The front bearing of a servo motor sits in an aluminium flange, and something must hold its outer ring there. That ring is 62 mm across; its rear face is z = 0, positive rearward, and stands 0.15 mm proud of the flange.

Three M3 screws come through the flange from the front at radius 35.5 (90, 210, 330°), and their tips reach z 3. There is no room behind for nuts. The flange also has two blind holes, 4.2 mm across and 2.5 deep, at the same radius (30 and 150°), for location.

Space is tight. The shaft turns inside at 40 mm diameter, the rotor starts at z 4.5, and the windings begin at radius 41.4 all round. The shaft may be pushed rearward with 98 N. The place is dry but warm. Make it for 30,000 motors a year.

A flat ring does this job, so it is stamped from 3 mm DC01 and zinc-plated.

The bore is 55 mm. It covers 3.5 mm of the bearing's outer ring and stays 7.5 mm clear of the shaft. The outside is 80 mm, 1.4 mm inside the windings, and the 3 mm thickness leaves 1.5 mm to the rotor.

The M3 threads are cut straight into the plate. Six turns of thread in steel carry 98/3 = 33 N each with ease, and the screw tips end flush. Because the bearing stands proud, the screws pull the plate onto the ring and not onto the flange.

Two pegs, 4 mm across and 1.5 high, are half-sheared out of the plate itself. They drop into the flange's holes and bring the threads over the screws, which come from the blind side.

The part in CadQuery (millimetres):

```python
"""Bearing keeper, drawn with its rear face down: z = 0 here is z 3 in the motor, and +Z points forward, to the flange."""

import math
import cadquery as cq

KEEPER_D, KEEPER_BORE, KEEPER_T = 80, 55, 3
KEEPER_SCREW_R = 35.5
KEEPER_PEG_D = 4
KEEPER_PEG_H = 1.5


def polar(radius, angle):
    return radius * math.cos(math.radians(angle)), radius * math.sin(math.radians(angle))


KEEPER_SCREWS = [polar(KEEPER_SCREW_R, a) for a in (90, 210, 330)]
KEEPER_PEGS = [polar(KEEPER_SCREW_R, a) for a in (30, 150)]

keeper = (
    cq.Workplane("XY")
    .circle(KEEPER_D / 2)
    .circle(KEEPER_BORE / 2)
    .pushPoints(KEEPER_SCREWS)
    .circle(3 / 2)
    .extrude(KEEPER_T)
)
pegs = (
    cq.Workplane("XY", origin=(0, 0, KEEPER_T))
    .pushPoints(KEEPER_PEGS)
    .circle(KEEPER_PEG_D / 2)
    .extrude(KEEPER_PEG_H)
)
sockets = (
    cq.Workplane("XY")
    .pushPoints(KEEPER_PEGS)
    .circle(KEEPER_PEG_D / 2)
    .extrude(KEEPER_PEG_H)
)

result = keeper.union(pegs).cut(sockets)
```
